In a robot finger, a pair of these forms the middle bone, one on each side of the 5 mm thick links before and after it, held 5.4 apart by bushes with M2 screws. From the middle joint as datum, the tip joint lies 36 ahead, and a strut that bends the finger is pinned 10 away, 61 degrees below the line to the tip. A knock of 10 N sideways on the fingertip, 71.5 from the middle joint, must not snap it; a thin shell is bonded along the back. Eight are needed a year, for use indoors.

As a pair 7.4 mm apart between centres, the plates take a sideways knock as push and pull: 715 / 7.4 = 97 N each at the middle joint. At the tip joint it is 355 / 7.4 = 48 N over 5.15 x 2 mm, about 5 MPa. Side force also bends each plate: 5 x 18 = 90 N mm, 26 MPa. So 2 mm is thick enough, and polycarbonate bends where acrylic would crack.

The main bar is 7.2 wide with a round eye at each joint. Its straight back edge gives the shell a seat. The strut's pin sits in a smaller eye of 3.2 radius, and a full web joins it to both joints, so the strut's force doesn't bend a thin arm.

The plate is symmetrical through its thickness, so one part serves both sides. It is milled from 2 mm sheet, since a laser chars polycarbonate and can set it alight, then drilled in a jig. The holes are 2.05 for M2, close enough that a slack screw adds little play.

The part in build123d (millimetres):

```python
"""Middle link. A web runs from its crank to the tip joint."""

import math
from build123d import *

THIN = 2
MIDDLE_L = 36
MIDDLE_PIN = (10, -61)
EYE_R = 3.6
PIN_EYE = 3.2
PIN_HOLE = 2.05


def polar(radius, angle, about=(0, 0)):
    return about[0] + radius * math.cos(math.radians(angle)), about[1] + radius * math.sin(math.radians(angle))


def heading(a, b):
    return math.degrees(math.atan2(b[1] - a[1], b[0] - a[0]))


def outline(points, radius=0):
    """A polygon with rounded corners."""
    turning = sum(a[0] * b[1] - b[0] * a[1] for a, b in zip(points, [*points[1:], points[0]]))
    with BuildSketch() as shape:
        Polygon(*(points if turning > 0 else reversed(points)), align=None)
        if radius:
            fillet(shape.vertices(), radius)
    return shape.sketch


def bar(points, radius):
    """Adds a round-ended bar along the points to the sketch."""
    for a, b in zip(points, points[1:]):
        with Locations(Location(((a[0] + b[0]) / 2, (a[1] + b[1]) / 2), heading(a, b))):
            SlotCenterToCenter(math.dist(a, b), 2 * radius)


def discs(points, diameter, mode=Mode.ADD):
    with Locations(*points):
        Circle(diameter / 2, mode=mode)


def holes(points, diameter):
    discs(points, diameter, Mode.SUBTRACT)


joint, pin = (MIDDLE_L, 0), polar(*MIDDLE_PIN)
with BuildPart() as link:
    with BuildSketch():
        bar([(0, 0), joint], EYE_R)
        bar([(0, 0), pin, joint], PIN_EYE)
        add(outline([(0, 0), pin, joint]))
        holes([(0, 0), joint, pin], PIN_HOLE)
    extrude(amount=THIN)

result = link.part
```
